Air trapped in a drone's spray pipe makes its nozzles dribble. A hand knob on the pipe lets the air out, and this part gives that knob its thread and sealing face.

- Pipe: polypropylene, 12 mm outside, 8 mm bore, with an 8 mm hole drilled in one side.
- Knob: 14 mm head, M5 stem ending 7.2 mm from the head. A flat along the stem's thread, 0.7 mm deep, lets the air past when the knob is loosened. A flat seal, 8 mm outside, sits under the head and is 1.2 mm thick when squeezed.
- The head must stand clear of the pipe so that fingers can turn it.
- Nothing may reach more than 1 mm into the pipe's bore.
- Crop chemicals, 3.5 bar; opened often by hand.
- 800 a year.

The pipe's own 2 mm wall would hold only two and a half turns of M5. A boss 6 mm long gives the knob about seven, enough for a plastic thread that is used often.

It is polypropylene, so it welds into the pipe, and a sound weld is tight. A poor one can leak, so each welded pipe must be tested with water at 3.5 bar before it is used. At 7.92 mm across it slips into the 8 mm hole, and a small chamfer leads it in.

Set with its inner end 3.5 mm from the pipe's axis, it enters the bore by 0.5 mm, and its outer face stands 3.5 mm proud. With the squeezed seal on top, the knob's head is 4.7 mm off the pipe. The stem then ends flush with the boss's inner end.

The whole shape is a plain tapped bush, turned and parted off the bar. Both faces are flat, and the outer one is the seal's seat.

The model, in build123d:

```python
"""Bleed boss. Its inner end lies on z = 0, 3.5 mm from the pipe's axis, and z points out of the pipe."""

from build123d import *

UP = (Align.CENTER, Align.CENTER, Align.MIN)
PITCH = {3: 0.5, 4: 0.7, 5: 0.8, 6: 1, 8: 1.25, 10: 1, 12: 1, 13.157: 1.337}  # M10 and M12 are fine threads; the last is R1/4
BLEED_D = 8
BLEED_OUT = 9.5
BLEED_IN = 3.5
BLEED_THREAD = 5


def facing(at, toward):
    return Location(Plane(at, z_dir=toward))


def hole(at, along, d, depth):
    """A flat-bottomed or through hole that starts at a point and runs along a direction."""
    return {"at": tuple(at), "along": tuple(along), "d": d, "depth": depth}


def tapped(at, along, size, length, drilled=None):
    return {**hole(at, along, round(size - PITCH[size], 1), drilled or length + 3 * PITCH[size]), "tap": size, "tap_depth": length}


def drill(holes):
    for h in holes:
        with Locations(facing(h["at"], h["along"])):
            Cylinder(h.get("ream", h["d"]) / 2, h["depth"], align=UP, mode=Mode.SUBTRACT)
            if "tap" in h:
                Cylinder(h["tap"] / 2, h["tap_depth"], align=UP, mode=Mode.SUBTRACT)


def half_section(corners):
    """The half section of a turned piece. A corner is (radius, z), (radius, z, chamfer) or (radius, z, 0, round)."""
    with BuildSketch(mode=Mode.PRIVATE) as section:
        Polygon(*[c[:2] for c in corners], align=None)
        for c in corners:
            if len(c) > 2:
                corner = section.vertices().sort_by_distance(c[:2])[0]
                fillet(corner, c[3]) if len(c) > 3 else chamfer(corner, c[2])
    return Plane.XZ * section.face()


BLEED_L = BLEED_OUT - BLEED_IN
BLEED_BOSS = [(0, 0), (BLEED_D / 2 - 0.04, 0, 0.3), (BLEED_D / 2 - 0.04, BLEED_L), (0, BLEED_L)]


def boss_holes():
    return [tapped((0, 0, BLEED_L), (0, 0, -1), BLEED_THREAD, BLEED_L, BLEED_L)]


corners = BLEED_BOSS
holes = boss_holes()

with BuildPart() as piece:
    revolve(half_section(corners), Axis.Z)
    drill(holes)

result = piece.part
```
